Four of these carry the doors of a cable duct, one at each end of each side plate, reaching out to a door at the front and one at the rear.

Datum: the side plate's inner face and the duct's middle. The side plate is 203.2 mm deep; the arm is welded inside its end in a height of 19.5 mm. The door pins, 5 mm thick with 1 mm of wander either way, come down 13.1 mm from the face and 278.3 mm from the middle. Strike plates lie on the arm, each held by two 4 mm rivets 25.1 mm from the face, at 188.3 and 228.3. From 285 mm outward each plate slopes down 12 mm as a ramp, 22 mm wide and centred on the pin. An M4 clinch stud goes at 25.1 and 170. A cross tie needs 20 mm of flat to weld to near the middle.

Beyond 238 mm a heel on the door swings past, as near as 11 mm to the pin's axis. A door puts 60 N on one pin. Limit: 320 mm from the middle. 6,000 a year.

One channel through both doors' positions is simpler than two brackets, and at 622.3 mm it lies across the strip of a progressive die. It is 1.5 mm DC01, 19 mm high, with a 12 mm lip and a shelf that carries strikes and tie.

The 60 N acts 177 mm out from the side plate. That is 10,600 N·mm on a section modulus of about 390 mm³, or 27 MPa.

The shelf is 36 mm wide up to 236 mm from the middle, which gives the tie its flat. Beyond that it narrows to 24 mm, 10.9 mm past the pin's axis, so the swinging heel clears it. It ends at 285 mm, where the strikes' ramps start down. The pin's hole is 8 mm, which clears a 5 mm pin that wanders 1 mm each way.

Rivet holes are 4.3 mm to allow for powder. The same holes are pierced front and rear, so one part fits all four corners. Metal round the stud is masked for earthing.

The model, in FreeCAD:

```python
"""Arm. Channel along y: the lip lies on z = 0, the shelf carries the strikes and the end tie."""

import FreeCAD as App
import Part
from FreeCAD import Vector
from math import cos, radians, sin

WIDTH = 203.2
DEPTH = 622.3
T, R = 1.5, 1.5  # 16-gauge frame sheet, inside bend radius
BEND = R + T
RELIEF = 2
ARM_H = 19
ARM_LIP = 12
ARM_SHELF = 36
ARM_CORNER = 5
ARM_NOSE = 24  # the shelf's width under the door
ARM_HOLE = 8  # clears the pin
STRIKE_W = 22
STOP_GAP = 0.3
COATED_HOLE = 4.3
RIVET_X, RIVETS = 12, (50, 90)  # from the pin; the riveter comes from the duct's end, past the arm's lip
DOOR_Y = 287
DOOR_SWING = 115  # the heels at the hinged edge meet the sides of the ramps
CAP_T = 2
HEEL_X = 18
HEEL_L = 18
PIN_X, PIN_D = 87, 8.7  # hinge axis, from the door's centre line and behind its face
TAPER_GAP = 0.1
STUD_D = 4
STUD_Y = 170
PIN_Y = DOOR_Y - PIN_D
ARM_X = WIDTH / 2 - T
SHELF_END = DOOR_Y - 2
HEEL_Y = (STRIKE_W / 2 + TAPER_GAP - (HEEL_X + CAP_T) * cos(radians(DOOR_SWING))) / sin(radians(DOOR_SWING))
SEAT_Y = HEEL_Y + HEEL_L + STOP_GAP
NOSE_START = PIN_Y - SEAT_Y - RELIEF
SIDES = (-1, 1)
ARM_HOLES = [(d, ARM_X - PIN_X + x, k * y) for k in SIDES
             for d, x, y in ((ARM_HOLE, 0, PIN_Y), (STUD_D, RIVET_X, STUD_Y), *[(COATED_HOLE, RIVET_X, PIN_Y - y) for y in RIVETS])]


def line(*points):
    return Part.LineSegment(*[Vector(x, -DEPTH / 2, z) for x, z in points]).toShape()


def arc(*points):
    return Part.Arc(*[Vector(x, -DEPTH / 2, z) for x, z in points]).toShape()


# middles of the bends, outside and inside
outer = BEND - BEND * cos(radians(45))
inner = BEND - R * cos(radians(45))

profile = Part.Wire([
    line((ARM_NOSE, ARM_H), (BEND, ARM_H)),
    arc((BEND, ARM_H), (outer, ARM_H - outer), (0, ARM_H - BEND)),
    line((0, ARM_H - BEND), (0, BEND)),
    arc((0, BEND), (outer, outer), (BEND, 0)),
    line((BEND, 0), (ARM_LIP, 0)),
    line((ARM_LIP, 0), (ARM_LIP, T)),
    line((ARM_LIP, T), (BEND, T)),
    arc((BEND, T), (inner, inner), (T, BEND)),
    line((T, BEND), (T, ARM_H - BEND)),
    arc((T, ARM_H - BEND), (inner, ARM_H - inner), (BEND, ARM_H - T)),
    line((BEND, ARM_H - T), (ARM_NOSE, ARM_H - T)),
    line((ARM_NOSE, ARM_H - T), (ARM_NOSE, ARM_H)),
])
arm = Part.Face(profile).extrude(Vector(0, DEPTH, 0))

end_l = DEPTH - 2 * SHELF_END
shelf_ends = [
    Part.makeBox(2 * ARM_SHELF, end_l, 2 * BEND, Vector(-ARM_SHELF, k * DEPTH / 2 - end_l / 2, ARM_H - BEND))
    for k in SIDES
]
arm = arm.cut(shelf_ends)

# the web's top corners and the lip's corners, at both ends
corners = []
for edge in arm.Edges:
    c = edge.CenterOfMass
    if abs(abs(c.y) - DEPTH / 2) < 1e-4 and (abs(c.z - (ARM_H - BEND)) < 1e-4 or abs(c.x - ARM_LIP) < 1e-4):
        corners.append(edge)
arm = arm.makeFillet(ARM_CORNER, corners)

nose = Part.makeBox(ARM_SHELF - BEND, 2 * NOSE_START, T, Vector(BEND, -NOSE_START, ARM_H - T))
nose = nose.makeFillet(ARM_CORNER, [e for e in nose.Edges if e.BoundBox.ZLength > T / 2])
arm = arm.fuse(nose).removeSplitter()

holes = [Part.makeCylinder(d / 2, T, Vector(x, y, ARM_H - T)) for d, x, y in ARM_HOLES]
arm = arm.cut(holes)

result = arm
Part.show(result)
```
